- Presses on the turning spigot of a prosthetic wrist, so that the hand stays at the angle the wearer sets. It runs dry.
- Datum: the wrist's axis; the part moves along a radius.
- Spigot: anodised aluminium, with a groove 9.8 mm wide whose floor is 17 mm in diameter. The groove's sides must not be touched.
- Guide: a 9 mm hole in an aluminium insert, from 10.5 to 13.7 mm off the axis.
- Force: 210 N from four disc springs, 8 mm outside, 4.2 mm bore and 1.8 mm high together. They start 13.5 mm off the axis and need centring.
- Behind them: a hollow screw with a 5 mm hexagon right through.
- Spigot's bearings: two polymer bushes of 20 mm bore, one on each side of the groove. They take the shoe's push.
- The wrist should hold 0.7 N m. Sweat may reach the part.
- 1,000 a year.

Dry friction against anodised aluminium calls for a material that neither seizes nor needs grease, so I turn the shoe from phenolic laminate. At 8.9 mm it slides in its 9 mm hole and stays 0.45 mm clear of each side of the groove. It is 5 mm long, which spans from the groove's floor to the springs.

A 4 mm pin on the back, 3.5 mm long, threads the four springs. It passes their 1.8 mm and runs 1.7 mm into the hollow screw, so the stack stays centred as it is tightened.

With a dry friction of about 0.3, the shoe holds 210 N x 0.0085 m x 0.3 = 0.54 N m. Its push also loads the spigot's bushes, which at about 0.15 add 210 N x 0.010 m x 0.15 = 0.32 N m. Together that is about 0.85 N m, against the 0.7 N m asked. Sweat can lower both values. If they drop by more than about a sixth, the wrist no longer holds its 0.7 N m, so the hold must also be measured with shoe and bushes wet before the series is made.

The rubbing face is flat, which is easy to turn and lets the shoe go in at any angle. On a round floor it first touches along a line, and a strip then wears in. The springs lose some force meanwhile, so the screw should be set again after the first weeks.

The part in OpenSCAD (millimetres):

```openscad
// Brake shoe. Bears on the floor of the spigot's groove, clear of its flanks. Its pin guides the disc springs.
//
// z = 0 is the rubbing face, 8.5 mm off the wrist's axis; z runs outward along the radius.

$fn = 96;

LEAD = 0.3;                            // lead-in chamfer on the pin's end
SHOE_LEAD = 0.1;
SHOE_D = 8.9;
SHOE_L = 5;
SHOE_PIN_D = 4;
SHOE_PIN_L = 3.5;

module shoe() {
    rotate_extrude()
        polygon([
            [0, 0],
            [SHOE_D / 2 - SHOE_LEAD, 0],
            [SHOE_D / 2, SHOE_LEAD],
            [SHOE_D / 2, SHOE_L],
            [SHOE_PIN_D / 2, SHOE_L],
            [SHOE_PIN_D / 2, SHOE_L + SHOE_PIN_L - LEAD],
            [SHOE_PIN_D / 2 - LEAD, SHOE_L + SHOE_PIN_L],
            [0, SHOE_L + SHOE_PIN_L]
        ]);
}

shoe();
```
